- The last piece of a 10 kg robot arm: hirers bolt their own tools to it and guide the arm by hand with two buttons on it.
- Datum: the last joint's face, on its axis. The joint's rim is 98 mm across and 4 mm thick, with eight M4 bolts on an 87 mm circle and a 5 mm dowel; the barrel behind is 102 mm across.
- Tool side: ISO 9409-1-50-4-M6, with 63 mm boss, 31.5 mm recess and 6 mm pin.
- Two push buttons, 16 mm across and 14 mm deep.
- A hole in this piece's side, 3 mm across, 2.5 mm deep and 34 mm from the joint's face, takes one pin of the gauge that sets the joint's zero.
- Two M12 panel sockets with M16 x 1.5 necks 10 mm long and 18 mm hexagons, side by side, with their plugs clear of the buttons.
- Cables arrive through a 12 mm tube on the axis and need room to spread.
- 70 N m peak. Every millimetre of length loads the wrist.
- Coolant mist, frequent tool changes. 100 a year.

I turn a cup from 6061 bar and mill its side features afterwards. The open end takes the joint's rim in a 4 mm recess with M4 threads and the dowel hole; the closed end carries the ISO face.

The hollow is 78 mm across and gives leads and connectors their room. Its floor is 18 mm thick at the tool side: the M6 threads are 10 mm deep and drilled to 13, which leaves 5 mm closed, so no coolant gets in past the tool's screws.

The wall is 12 mm. The buttons' 15 mm deep holes break through it, so their leads go straight inside. The sockets need a flat face: one is milled 45 mm from the axis and 24 mm high. It is 48 mm wide, just enough for two hexagons 26 mm apart, and lies on the far side from the buttons. Buttons and sockets sit at nearly the same height, which keeps the length to 56 mm.

The model, in CadQuery:

```python
"""Tool flange. z = 0 is the last joint's face."""

from math import cos, radians, sin
import cadquery as cq

PITCH = {4: 0.7, 6: 1.0}
LEAD = 0.5  # lead-in chamfer
DOWEL_FIT = 0.02  # a dowel's holes are reamed so much under, and over
RADIUS = 51
RIM_T = 4  # the output flange's rim, which lies sunk in the driven link
BOLTS = (87, 8, 4, 12)  # through that rim: circle, count, thread, length
FLOOR_D = 78  # the opening in the link's seat
RING_T = 2
DOWEL_ANGLE = 89
DOWEL_D = 5
DOWEL_L = 12
DOWEL_PROUD = 4
MARK_D = 3
MARK_DEPTH = 2.5
FLANGE_L, FLANGE_BOSS, FLANGE_BOSS_H, FLANGE_PCD, FLANGE_RECESS, FLANGE_PIN = 56, 63, 3, 50, 31.5, 6  # ISO 9409-1-50-4-M6
FLANGE_BUTTONS, FLANGE_BUTTON_Z, FLANGE_BUTTON_HOLE, FLANGE_BUTTON_SEAT = (244, 196), 22, 16, 15
FLANGE_MARK = 300  # the angle of the hole for the gauge that sets the last joint's zero, level with the buttons
FLANGE_FLOOR = 18  # under the hollow for the buttons, the sockets and their leads
PORTS, PORT_Y, PORT_Z, PORT_PAD, PORT_TURN = {"Tool": -13, "Camera": 13}, 45, 27, 24, -15  # two sockets on a flat in the flange's far side
PORT_THREAD = (16, 1.5, 10)


def level(z):
    return cq.Workplane("XY", origin=(0, 0, z))


def under(z):
    """The plane at height z, looking down, with x as it is seen from above and y reversed."""
    return cq.Workplane(cq.Plane((0, 0, z), (1, 0, 0), (0, 0, -1)))


def polar(r, angle):
    return r * cos(radians(angle)), r * sin(radians(angle))


def ring(pcd, count):
    """A bolt circle; a gap lies on the x axis."""
    return [polar(pcd / 2, 180 / count + 360 * k / count) for k in range(count)]


def holes(plane, points, d, depth):
    return plane.pushPoints(points).circle(d / 2).extrude(-depth)


def tapped(plane, points, m, depth):
    """Blind threads, drilled three pitches deeper."""
    drill = round(m - PITCH[m] + 0.001, 1)
    return holes(plane, points, m, depth).union(holes(plane, points, drill, depth + 3 * PITCH[m]))


def turn(body, angle):
    return body.rotate((0, 0, 0), (0, 0, 1), angle)


def flange_blank():
    low = -FLANGE_L
    recess, boss, rim, bore = FLANGE_RECESS / 2, FLANGE_BOSS / 2, RADIUS - RING_T, FLOOR_D / 2
    floor = low + FLANGE_FLOOR
    return (
        cq.Workplane("XZ")
        .moveTo(0, low + 6)
        .lineTo(recess, low + 6)
        .lineTo(recess, low + LEAD)
        .lineTo(recess + LEAD, low)
        .lineTo(boss - LEAD, low)
        .lineTo(boss, low + LEAD)
        .lineTo(boss, low + FLANGE_BOSS_H)
        .lineTo(RADIUS - 1, low + FLANGE_BOSS_H)
        .lineTo(RADIUS, low + FLANGE_BOSS_H + 1)
        .lineTo(RADIUS, 0)
        .lineTo(rim + LEAD, 0)
        .lineTo(rim, -LEAD)
        .lineTo(rim, -RIM_T)
        .lineTo(bore, -RIM_T)
        .lineTo(bore, floor + 1)
        .tangentArcPoint((bore - 1, floor), relative=False)
        .lineTo(0, floor)
        .close()
        .revolve(360, (0, 0, 0), (0, 1, 0))
    )


low = -FLANGE_L
part = flange_blank()

# The joint's seat: threads and dowel hole
seat = level(-RIM_T)
bolt_thread = BOLTS[3] - RIM_T + 2 * PITCH[BOLTS[2]]
part = part.cut(tapped(seat, ring(*BOLTS[:2]), BOLTS[2], bolt_thread))
part = part.cut(holes(seat, [polar(BOLTS[0] / 2, DOWEL_ANGLE)], DOWEL_D - DOWEL_FIT, DOWEL_L - DOWEL_PROUD))

# The tool's face
part = part.cut(tapped(under(low), ring(FLANGE_PCD, 4), 6, 10))
part = part.cut(holes(under(low), [(FLANGE_PCD / 2, 0)], FLANGE_PIN, 7))

# The buttons
button_end = RADIUS - FLANGE_BUTTON_SEAT
button = (
    cq.Workplane("XZ", origin=(0, 0, low + FLANGE_BUTTON_Z))
    .polyline([
        (RADIUS, 0),
        (RADIUS, FLANGE_BUTTON_HOLE / 2),
        (button_end, FLANGE_BUTTON_HOLE / 2),
        (button_end - 0.3 * FLANGE_BUTTON_HOLE, 0),  # the drill's point
    ])
    .close()
    .revolve(360, (0, 0, 0), (1, 0, 0))
)
for angle in FLANGE_BUTTONS:
    part = part.cut(turn(button, angle))

mark = cq.Workplane("YZ", origin=(RADIUS, 0, low + FLANGE_BUTTON_Z)).circle(MARK_D / 2).extrude(-MARK_DEPTH)
part = part.cut(turn(mark, FLANGE_MARK))

# The ports
pad_depth = RADIUS + 1 - PORT_Y
pad = cq.Workplane("XY").box(2 * RADIUS, pad_depth, PORT_PAD).translate((0, PORT_Y + pad_depth / 2, low + PORT_Z))
part = part.cut(turn(pad, PORT_TURN))
ports = (
    cq.Workplane("XZ", origin=(0, PORT_Y, low + PORT_Z))
    .pushPoints([(x, 0) for x in PORTS.values()])
    .circle(PORT_THREAD[0] / 2)
    .extrude(PORT_THREAD[2] + 4)
)
part = part.cut(turn(ports, PORT_TURN))

result = part
```
